A thermostat senses temperature through a copper bulb, 6 mm across and 70 mm long, that lies against the flat underside of a hot aluminium plate in a food warmer. This piece keeps the bulb there, with about 10 N, through years of heating and cooling. An M4 stud stands out of the plate 22 mm from the bulb's axis, level with the bulb's middle, and takes a flange nut 10 mm across. On the stud's side, a moving steel plate begins 30 mm from the bulb's axis and must not be touched. The bulb is laid in place by hand from below, and must not slip out sideways. The plate can reach about 150 °C if the warmer boils dry. Steam makes the space damp. The quantity is 4,000 a year.

Lasting pressure in heat and damp suggests a leaf of stainless spring steel. I use 301 strip, 0.46 mm thick and 20 mm wide, laser-cut and formed over a mandrel.

A flat foot with a 4.5 mm hole goes under the nut. It ends 28 mm from the bulb's axis, 2 mm short of the moving plate. From the foot the leaf rises at 70°, bends over the bulb with a 3 mm inside radius that matches it, and comes down the far side. The bulb is held from both sides as well as from below.

The bend is formed 0.6 mm too close to the plate, so fitting the bulb lifts it by that much. The leaf is free for 17 mm from the nut's edge: 3 × 190,000 × 0.162 / 17³ = 19 N/mm, so 0.6 mm gives 11 to 12 N. The bending stress is under 300 MPa, far below what spring-hard 301 stands, so the grip should last.

The model, in FreeCAD:

```python
"""Bulb clip. Leaf spring, drawn free: it presses the bulb to the hot plate with about 12 N.

Drawn upside down: the plate's underside is at z = 0, and +Z points down, away from it.
The bulb lies along Y at x = 0, and the stud stands at x = -22."""

import FreeCAD as App
import Part
from FreeCAD import Vector
from math import cos, radians, sin, tan

CLEAR_M4 = 4.5
BULB_D = 6
CLIP_W, CLIP_T, CLIP_FOOT, CLIP_STUD = 20, 0.46, 28, 22  # foot and stud from the bulb's axis
CLIP_RAMP, CLIP_R, CLIP_TAIL, CLIP_PINCH = 70, 2, 1.5, 0.6


def on_arc(center, radius, angle):
    """Point on a bend, at an angle in degrees from +x."""
    return center + Vector(radius * cos(radians(angle)), 0, radius * sin(radians(angle)))


r, ramp = BULB_D / 2, radians(CLIP_RAMP)
side = 90 - CLIP_RAMP  # angle of the tail's outward normal
y = -CLIP_W / 2

# Centres of the two bends: x from the bulb's axis, z from the plate
peak = Vector(0, y, r - CLIP_PINCH)
heel_x = -(peak.z + r / cos(ramp)) / tan(ramp)
heel = Vector(heel_x - (CLIP_R + CLIP_T) * tan(ramp / 2), y, CLIP_R + CLIP_T)

# Tip of the clip's underside and of its upper face
tail_x, tail_z = CLIP_TAIL * cos(ramp), -CLIP_TAIL * sin(ramp)
tip_under = on_arc(peak + Vector(tail_x, 0, tail_z), r, side)
tip_upper = on_arc(peak + Vector(tail_x, 0, tail_z), r + CLIP_T, side)

foot_under = Vector(-CLIP_FOOT, y, 0)
foot_upper = Vector(-CLIP_FOOT, y, CLIP_T)

# Each bend as its start, middle and end
heel_under = [on_arc(heel, CLIP_R + CLIP_T, a) for a in (-90, -90 + CLIP_RAMP / 2, -side)]
peak_under = [on_arc(peak, r, a) for a in (180 - side, 90, side)]
peak_upper = [on_arc(peak, r + CLIP_T, a) for a in (side, 90, 180 - side)]
heel_upper = [on_arc(heel, CLIP_R, a) for a in (-side, -90 + CLIP_RAMP / 2, -90)]

profile = [
    # underside, from foot to tip
    Part.LineSegment(foot_under, heel_under[0]),
    Part.Arc(*heel_under),
    Part.LineSegment(heel_under[2], peak_under[0]),
    Part.Arc(*peak_under),
    Part.LineSegment(peak_under[2], tip_under),
    # upper face, back to the foot
    Part.LineSegment(tip_under, tip_upper),
    Part.LineSegment(tip_upper, peak_upper[0]),
    Part.Arc(*peak_upper),
    Part.LineSegment(peak_upper[2], heel_upper[0]),
    Part.Arc(*heel_upper),
    Part.LineSegment(heel_upper[2], foot_upper),
    Part.LineSegment(foot_upper, foot_under),
]
clip = Part.Face(Part.Wire([c.toShape() for c in profile])).extrude(Vector(0, CLIP_W, 0))

stud_hole = Part.makeCylinder(CLEAR_M4 / 2, 4 * CLIP_T, Vector(-CLIP_STUD, 0, -2 * CLIP_T))

result = clip.cut(stud_hole)
Part.show(result)
```
